At the outlet of a cable stripper, a sheet steel tray slopes away from the head with up to 15 kg of slit cable on it. This part carries the tray's upper end across the front of two side frames, 380 mm wide overall; stays hold the lower end. Each frame has an M8 thread 175 mm from the middle, 68 mm above the stand's top. The tray's underside meets the frames' front 82.3 mm above the stand and falls away from it at 10°. A toothed roller turns 16 mm behind that front, and no hand may reach it from below the tray. The need is 300 a year, for a machine that is painted and works among copper chips.

Strength is not the issue here. Even the full 150 N at mid-span, between bolts 350 mm apart, gives 13 N m and about 3 MPa. The height comes from guarding: at 80 mm, the bar fills the space from the tray's underside down to 1.6 mm above the stand's top. That shuts the way in from the front, but the stand is open under the roller and still needs a guard there.

It is a flat strip of S235, 4 mm thick, laser cut with its two 9 mm holes. The tray is welded along its top edge before painting, so tray and bar come off together.

The holes lie 13.6 mm below that edge, on the frames' threads. The length is 378 mm, 1 mm short of the frames' outer faces at each end, so that nothing stands proud of the head. The corners are rounded to 2 mm.

The part in build123d (millimetres):

```python
"""Tray bar. Carries the tray and closes the head below it.

Drawn flat: the origin is the middle of its top edge, on the face that meets the frames; y points up and z away from the head.
Heights in the constants run from the ground, with the stand's top at 600.
"""

import math
from build123d import *

STAND_HALF = 190  # outer faces of legs, side frames and tray
HEAD_HALF = 60
FRAME_THICK = 30
FRAME_MID = STAND_HALF - FRAME_THICK / 2
SHEET = 2
TRAY_Y, TRAY_Z, TRAY_SLOPE = -59, 684.5, 10  # crest of the tray's floor, from the roller's axis and above the ground, and its slope in degrees
TRAY_BAR, TRAY_BOLT_Z = 80, 668
FLAT = 4
CLEAR = {4: 4.5, 5: 5.5, 6: 6.6, 8: 9, 10: 11, 12: 13.5}
SIDES = (-1, 1)


def cos(degrees):
    return math.cos(math.radians(degrees))


def tan(degrees):
    return math.tan(math.radians(degrees))


def tray_height(y, above=0):
    """Height at y of a plane that lies so far above the tray's floor."""
    return TRAY_Z + (y - TRAY_Y) * tan(TRAY_SLOPE) + above / cos(TRAY_SLOPE)


TRAY_BAR_Z = tray_height(-HEAD_HALF - FLAT, -SHEET)

with BuildPart() as bar:
    with BuildSketch():
        RectangleRounded(2 * STAND_HALF - 2, TRAY_BAR, 2, align=(Align.CENTER, Align.MAX))
        with Locations(*[(side * FRAME_MID, TRAY_BOLT_Z - TRAY_BAR_Z) for side in SIDES]):
            Circle(CLEAR[8] / 2, mode=Mode.SUBTRACT)
    extrude(amount=FLAT)

result = bar.part
```
